You're designing the body that carries everything on a 25.5 g indoor quadcopter; we need 20,000 a year. Datum: floor level at the centre, nose to -y.

- Four motors, 6 mm cans 15 mm long, upright at x, y = ±23.5, undersides at z = 3.3. Their 4.25 × 3.2 mm plugs must get out near the foot, and the cans need air.
- 31 mm propellers above them, anticlockwise at front left and rear right, tips at z = 20.5 to 22.0, to be shielded sideways.
- Four grommets, 2.4 mm bore, on the x and y axes 18 mm out, seated at z = 19.8. They carry the flight board, its underside at z = 21. 1.2 mm screws enter from above at z = 22.8; all but the front one also hold the canopy.
- A battery 11.2 × 42.5 mm, 5.6 to 6.2 mm thick, lengthwise on the centreline, underside near z = 8.6. It slides in from the rear, trims by sliding and holds at about 2 N.

It must take 2 m falls. Our thinnest wall is 0.7 mm, in easy-flowing plastics only.

One PP injection moulding does it all: PP flows well into thin walls and springs back after a knock. Shut-offs form the windows and cradle, so the tool needs no slides.

Each propeller gets a 32 mm duct with a 0.75 mm wall and a lip at z = 22, level with the tips' upper edge. The lip's upright rim is 0.7 mm high, which keeps the flared wall at about 0.8 mm; with a 0.4 mm rim it would thin to about 0.54 mm, 0.16 mm under your limit. Three struts hold the motor pod. They slope opposite to the blades, so the swirling air runs roughly along them.

The pod bore is 5.92 mm at the foot. Draft frees the can above that, so four pads at 5.8 mm grip it higher up. The pod is 7.7 mm across, so its wall is at least 0.71 mm below the chamfered mouth; at 7.5 mm across it would thin to about 0.6 mm, 0.1 mm under your limit. These walls are still thin, so the pod's filling and the lip's must be tried. Four windows cool it, and the outer one, at least 3.46 mm wide, passes the plug on its 3.2 mm side.

Posts of 2.4 mm with 1.0 mm pilot holes take the screws directly. The battery lies on two ribs in a hanging loop, under two tongues on torsion straps; the longer front one takes up most of the spread in thickness.

The model, in build123d:

```python
"""Frame."""

import functools
import math
from build123d import *

ARM = 23.5
DRAFT = 0.7
DUCT_BORE, DUCT_WALL = 32, 0.75
DUCT_Z, THROAT_Z, FLARE_Z = 14.3, 15.6, 19.2
LIP_D, LIP_Z, LIP_LAND, LIP_DROP = 37, 22, 0.4, 0.7  # the rim's height keeps the flared wall over 0.7 mm
POD_D, POD_TOP, FOOT_H, FOOT_FLAT = 7.7, 18.1, 3.5, 1.6  # leaves a wall over 0.7 mm round the drafted bore
POD_BORE, BORE_DRAFT, POD_LEAD_IN = 5.92, 0.6, 0.3  # press fit on the 6 mm motor can
PAD_BORE, GRIP_PAD = 5.8, 1.8  # four crush pads grip the can higher up
MOTOR_Z, SEAT_D, SOLE = 3.3, 4.8, 0.9
WINDOW_W, WINDOW_TOP, WINDOW_R = 3.6, 10.8, 1.8
PLUG_WAY = 3.75  # the outer window runs straight through the wall, 3.46 clear or more, and passes the motor's 3.2 mm plug
STRUT_Z, STRUT_W, STRUT_RISE, STRUT_DEEP, STRUT_OFFSET = 16.8, 2.3, 1.7, 0.9, 0.7
STRUTS = (0, 120, 240)
POST_R = 18  # the 25.5 mm whoop board pattern, turned 45 degrees
POSTS = [(0, -POST_R), (POST_R, 0), (0, POST_R), (-POST_R, 0)]
WEB_T, WEB_Z, DECK_Z, SHUT_OFF = 0.75, 16.2, 19.8, 3
LINK_L, BRACE_RUN, BRACE_FRONT = 21, 7, -4.9
POST_D, POST_TOP, PILOT_D = 2.4, 22.8, 1.0  # pilot hole
PAD_D, PAD_T, PAD_RIM = 6.6, 0.8, 1.5
CRADLE_W, CRADLE_T, CRADLE_FRONT, CRADLE_REAR = 11.8, 0.7, -13, 10.5
LOOP_FRONT, LOOP_REAR, LOOP_Z, LOOP_R = 1, 7, 7.7, 1.5
MOUTH_FLARE, MOUTH_DROP, MOUTH_L = 0.4, 0.2, 1.4
GUSSET_L = 2.2
GRIP_PITCH, GRIP_W, GRIP_H = 3.8, 1, 0.4
CRADLE_STRAPS = [(4.6, 1.1, 4), (3.4, 0.75, 1.5)]  # front and rear: width, thickness, and the radius at the tongue's root
TONGUE_W, TONGUE_RAMP, KNEE_R, SKI_T, ROOT_SUNK = 2.8, 2.5, 2, 0.9, 0.05
TONGUES = [(-2.4, 40, 3.3), (11, 32, 1.7)]  # the knee that bears on the cell, and the slope and length of the ski behind it
CELL_H = 5.9
LOOP_GIVE, TONGUE_GIVES, STRAP_CLEAR = 0.2, (0.6, 0.2), 0.7
CELL_Z = LOOP_Z + CRADLE_T + GRIP_H - LOOP_GIVE
KNEE_HEIGHTS = [CELL_Z + CELL_H - give for give in TONGUE_GIVES]
CRADLE_Z = CELL_Z + CELL_H + STRAP_CLEAR
STAND = (Align.CENTER, Align.CENTER, Align.MIN)
HANG = (Align.CENTER, Align.CENTER, Align.MAX)


def tan(degrees):
    return math.tan(math.radians(degrees))


def polar(radius, degrees):
    return radius * math.cos(math.radians(degrees)), radius * math.sin(math.radians(degrees))


def four_ways(shape):
    """The front left corner's shape and its three mirror images."""
    pair = [shape, shape.mirror(Plane.YZ)]
    return pair + [s.mirror(Plane.XZ) for s in pair]


CORNER = Location((ARM, -ARM, 0))
BORE_R, WALL_R, LIP_R = DUCT_BORE / 2, DUCT_BORE / 2 + DUCT_WALL, LIP_D / 2
LIP_EDGE = LIP_Z - LIP_DROP
STRUT_EDGES = [(STRUT_OFFSET - STRUT_W / 2, STRUT_Z + STRUT_RISE / 2), (STRUT_OFFSET + STRUT_W / 2, STRUT_Z - STRUT_RISE / 2)]


def duct():
    """A ring with a straight throat and a bell mouth."""
    waist = (WALL_R + (FLARE_Z - DUCT_Z) * tan(DRAFT), FLARE_Z)
    mouth = (BORE_R + (FLARE_Z - POD_TOP) * tan(1), FLARE_Z)
    with BuildPart() as ring:
        with BuildSketch(Plane.XZ):
            with BuildLine():
                Polyline(mouth, (BORE_R, POD_TOP + 0.2), (BORE_R, THROAT_Z), (BORE_R + 0.05, DUCT_Z), (WALL_R, DUCT_Z), waist)
                TangentArc(waist, (LIP_R, LIP_EDGE), tangent=(tan(8), 1))
                Polyline((LIP_R, LIP_EDGE), (LIP_R, LIP_Z), (LIP_R - LIP_LAND, LIP_Z))
                TangentArc(mouth, (LIP_R - LIP_LAND, LIP_Z), tangent=(tan(4), 1))
            make_face()
        revolve(axis=Axis.Z)
    return ring.part


def duct_room():
    """All that lies inside the middle of a duct's wall."""
    middle = (BORE_R + WALL_R) / 2
    with BuildPart() as room:
        with BuildSketch(Plane.XZ):
            with BuildLine():
                Polyline((middle, FLARE_Z), (middle, 0), (0, 0), (0, LIP_Z), (LIP_R - LIP_LAND / 2, LIP_Z), (LIP_R - LIP_LAND / 2, LIP_Z - LIP_DROP / 2))
                TangentArc((middle, FLARE_Z), (LIP_R - LIP_LAND / 2, LIP_Z - LIP_DROP / 2), tangent=(tan(6), 1))
            make_face()
        revolve(axis=Axis.Z)
    return room.part


def pod_bore():
    """The motor's seat: drafted, tight at its foot and at a pad over each window. Below it lies the room for the leads."""
    r, mouth, pad = POD_BORE / 2, POD_TOP - POD_LEAD_IN, WINDOW_TOP + GRIP_PAD
    wide = r + (mouth - MOTOR_Z) * tan(BORE_DRAFT)
    with BuildPart() as pads:
        with BuildSketch(Plane.XZ):
            Polygon((PAD_BORE / 2, MOTOR_Z), (wide, MOTOR_Z), (wide, pad + 1), (PAD_BORE / 2, pad), align=None)
        revolve(axis=Axis.Z)
        with BuildSketch():
            Rectangle(POD_D, GRIP_PAD)
            Rectangle(GRIP_PAD, POD_D)
        extrude(amount=POD_TOP, mode=Mode.INTERSECT)
    with BuildPart() as bore:
        with BuildSketch(Plane.XZ):
            with BuildLine():
                Polyline((SEAT_D / 2, MOTOR_Z), (r, MOTOR_Z), (wide, mouth), (wide + POD_LEAD_IN / 2, POD_TOP), (0, POD_TOP), (0, SOLE))
                TangentArc((0, SOLE), (SEAT_D / 2, MOTOR_Z), tangent=(1, 0))
            make_face()
        revolve(axis=Axis.Z)
        add(pads.part, mode=Mode.SUBTRACT)
    return bore.part


def pod_windows():
    """Four windows that run out through the foot; the outer one is the way for the motor's plug."""
    with BuildPart() as windows:
        with BuildSketch(Plane.XY.offset(-1)):
            with PolarLocations(WINDOW_R + WINDOW_W, 3, start_angle=90, angular_range=270):
                SlotOverall(2 * WINDOW_W, WINDOW_W)
            with Locations((WINDOW_R + WINDOW_W, 0)):
                RectangleRounded(2 * WINDOW_W, PLUG_WAY, 0.6)
        extrude(amount=WINDOW_TOP + 1, taper=DRAFT)
    return windows.part


def corner():
    """Duct, motor pod and the three struts, which slope opposite to the propeller's blades."""
    waist = STRUT_EDGES[1][1]
    ankle, collar = [(POD_D / 2 - abs(z - waist) * tan(DRAFT), z) for z in (FOOT_H, POD_TOP)]
    with BuildPart() as part:
        with BuildSketch(Plane.XZ):
            with BuildLine():
                Polyline(ankle, (POD_D / 2, waist), collar, (0, POD_TOP), (0, 0), (FOOT_FLAT / 2, 0))
                TangentArc(ankle, (FOOT_FLAT / 2, 0), tangent=(-tan(2), -1))
            make_face()
        revolve(axis=Axis.Z)
        for angle in STRUTS:
            with BuildSketch(Plane.YZ.rotated((0, 0, angle)).offset(SEAT_D / 2)):
                (y0, z0), (y1, z1) = STRUT_EDGES
                Polygon((y0, z0 - STRUT_DEEP / 4), (STRUT_OFFSET, STRUT_Z - STRUT_DEEP * 0.6), (y1, z1 - STRUT_DEEP / 4),
                        (y1, z1 + STRUT_DEEP / 4), (STRUT_OFFSET, STRUT_Z + STRUT_DEEP * 0.6), (y0, z0 + STRUT_DEEP / 4), align=None)
            extrude(amount=BORE_R + DUCT_WALL / 3 - SEAT_D / 2)
        add(pod_bore(), mode=Mode.SUBTRACT)
        add(pod_windows(), mode=Mode.SUBTRACT)
        add(duct())
    return part.part


def lip_shadow():
    """The ring of room under a duct's lip, down to the deck."""
    with BuildPart() as cone:
        with Locations((0, 0, DECK_Z)):
            Cone(LIP_R + (LIP_EDGE - DECK_Z) * tan(SHUT_OFF), LIP_R, LIP_EDGE - DECK_Z, align=STAND)
    return cone.part


def webs():
    """Links between the ducts and ribs to the cradle; they rise to the lips and are level under the board."""
    side = (CRADLE_W + CRADLE_T) / 2 + 0.15
    flared, reach = side + MOUTH_FLARE, LINK_L / 2
    lines = [((-reach, s * POST_R), (reach, s * POST_R)) for s in (1, -1)]
    for s in (1, -1):
        lines += [((s * POST_R, -reach), (s * POST_R, reach)),
                  ((s * side, BRACE_FRONT), (s * (side + BRACE_RUN), BRACE_FRONT - BRACE_RUN)),
                  ((s * flared, LOOP_REAR + MOUTH_FLARE), (s * (side + BRACE_RUN), LOOP_REAR + BRACE_RUN)),
                  ((s * flared, CRADLE_REAR - 1), (s * flared, POST_R)),
                  ((s * side, 0), (s * (side + GUSSET_L), 0))]
    with BuildPart() as limit:
        with Locations((0, 0, DECK_Z)):
            Box(4 * ARM, 4 * ARM, DECK_Z, align=HANG)
        with GridLocations(2 * ARM, 2 * ARM, 2, 2):
            add(lip_shadow())
            add(duct_room(), mode=Mode.SUBTRACT)
    with BuildPart() as ribs:
        for a, b in lines:
            with BuildSketch(Plane.XY.offset(WEB_Z)):
                with Locations(Vector(a) / 2 + Vector(b) / 2):
                    Rectangle(math.dist(a, b), WEB_T, rotation=math.degrees(math.atan2(b[1] - a[1], b[0] - a[0])))
            extrude(amount=LIP_Z - WEB_Z, taper=-DRAFT)
        add(limit.part, mode=Mode.INTERSECT)
    return ribs.part


def cradle_section(grow, flared):
    """The trough's inside (grow 0) or outside (grow = its wall), opening upward."""
    foot = CRADLE_W / 2 - 0.05 + grow + flared * MOUTH_FLARE
    top = foot + (DECK_Z - LOOP_Z) * tan(DRAFT)
    floor = LOOP_Z + CRADLE_T - grow - flared * MOUTH_DROP
    with BuildSketch() as section:
        Polygon((-foot, floor), (foot, floor), (top, DECK_Z), (-top, DECK_Z), align=None)
        fillet(section.vertices().group_by(Axis.Y)[0], LOOP_R - CRADLE_T + grow)
    return section.sketch


def trough(grow):
    """That section along the craft; it flares at the loop's rear edge, where the cell goes in."""
    with BuildPart() as part:
        for y, flared in ((-ARM, False), (LOOP_REAR - MOUTH_L, False), (LOOP_REAR, True), (ARM, True)):
            with BuildSketch(Plane.XZ.offset(-y)):
                add(cradle_section(grow, flared))
        loft(ruled=True)
    return part.part


CRADLE_LEAN = (DECK_Z - CRADLE_Z) * tan(SHUT_OFF)
STRAP_BACKS = (CRADLE_FRONT + CRADLE_STRAPS[0][0], CRADLE_REAR)


def cradle_side():
    """The cradle seen from the side: a long wall, and the narrow loop that hangs from it."""
    low = LOOP_Z - MOUTH_DROP
    lean, dip = CRADLE_LEAN, (CRADLE_Z - low) * tan(SHUT_OFF)
    with BuildSketch() as side:
        Polygon((CRADLE_FRONT, DECK_Z), (CRADLE_FRONT + lean, CRADLE_Z), (LOOP_FRONT, CRADLE_Z), (LOOP_FRONT + dip, low),
                (LOOP_REAR - dip, low), (LOOP_REAR, CRADLE_Z), (CRADLE_REAR - lean, CRADLE_Z), (CRADLE_REAR, DECK_Z), align=None)
    return side.sketch


def ski_line(k):
    """A ski's underside, from where it leaves the knee's arc to its tip."""
    knee, slope, ski = TONGUES[k]
    down, back = polar(KNEE_R, slope)
    heel = (knee + back, KNEE_HEIGHTS[k] + KNEE_R - down)
    return heel, (knee + ski, heel[1] + (ski - back) * tan(slope))


def cradle():
    """Two side walls, a loop with two ribs under the cell, and two straps over it. Each strap is the torsion bar of a tongue
    that presses the cell on the ribs. The long front tongue takes up the cells' thickness; its ski catches the nose and turns it down."""
    floor = LOOP_Z + CRADLE_T
    with BuildPart() as part:
        add(trough(CRADLE_T))
        add(trough(0), mode=Mode.SUBTRACT)
        for back, (wide, thick, _), flare in zip(STRAP_BACKS, CRADLE_STRAPS, (0, MOUTH_FLARE)):
            with Locations((0, back - wide / 2, CRADLE_Z)):
                Box(CRADLE_W + CRADLE_T + 2 * flare, wide, thick, align=STAND)
        with BuildSketch(Plane.YZ):
            add(cradle_side())
        extrude(amount=ARM, both=True, mode=Mode.INTERSECT)
        for x in (GRIP_PITCH / 2, -GRIP_PITCH / 2):
            with BuildSketch(Plane.YZ.offset(x)):
                toe, heel = LOOP_FRONT + 0.5, LOOP_REAR - MOUTH_L
                Polygon((toe, floor), (heel, floor), (heel - 1.1, floor + GRIP_H), (toe + 0.8, floor + GRIP_H), align=None)
            extrude(amount=GRIP_W / 2, both=True)
        for k, ((wide, thick, root_r), (knee, _, _), knee_z) in enumerate(zip(CRADLE_STRAPS, TONGUES, KNEE_HEIGHTS)):
            edge, top = min(STRAP_BACKS[k], CRADLE_REAR - CRADLE_LEAN) - ROOT_SUNK, CRADLE_Z + thick
            (heel, tip), root = ski_line(k), knee - TONGUE_RAMP
            with BuildSketch(Plane.XY.offset(CRADLE_Z)) as plan:  # tongue with its rounded root
                with Locations((0, edge)):
                    Rectangle(CRADLE_W, wide / 2, align=(Align.CENTER, Align.MAX))
                    Rectangle(TONGUE_W, heel[0] - edge, align=(Align.CENTER, Align.MIN))
                fillet(plan.vertices().group_by(Axis.Y)[1].sort_by(Axis.X)[1:3], root_r)
            extrude(amount=thick)
            down, ahead = polar(KNEE_R, 18)
            toe = (knee - ahead, knee_z + KNEE_R - down)
            with BuildSketch(Plane.YZ):  # knee and ski
                with BuildLine():
                    ThreePointArc(toe, (knee, knee_z), heel)
                    Polyline(heel, tip, (tip[0], max(tip[1] + SKI_T, top)), (knee, top), (root, top), (root, CRADLE_Z), toe)
                make_face()
            extrude(amount=TONGUE_W / 2, both=True)
    return part.part


def post():
    """A screw post with the pad on which a grommet sits; the pad is cored from below."""
    with BuildPart() as part:
        with BuildSketch(Plane.XZ):
            Polygon((0, WEB_Z), (POST_D / 2 - 0.05, WEB_Z), (POST_D / 2, DECK_Z - PAD_T), (PAD_D / 2 - 0.8, DECK_Z - PAD_T),
                    (PAD_D / 2 - 0.75, DECK_Z - PAD_RIM), (PAD_D / 2 - 0.05, DECK_Z - PAD_RIM), (PAD_D / 2, DECK_Z), (POST_D / 2, DECK_Z),
                    (POST_D / 2 - 0.03, POST_TOP - 0.2), (POST_D / 2 - 0.1, POST_TOP), (0, POST_TOP), align=None)
        revolve(axis=Axis.Z)
    return part.part


@functools.cache
def make_frame():
    with BuildPart() as frame:
        add(four_ways(CORNER * corner()) + [webs(), cradle()])
        with Locations(*POSTS):
            add(post())
        with Locations(*[(x, y, POST_TOP) for x, y in POSTS]):
            CounterSinkHole(PILOT_D / 2, PILOT_D / 2 + 0.15, POST_TOP - WEB_Z + 1, 60)
    return frame.part


result = make_frame()
```
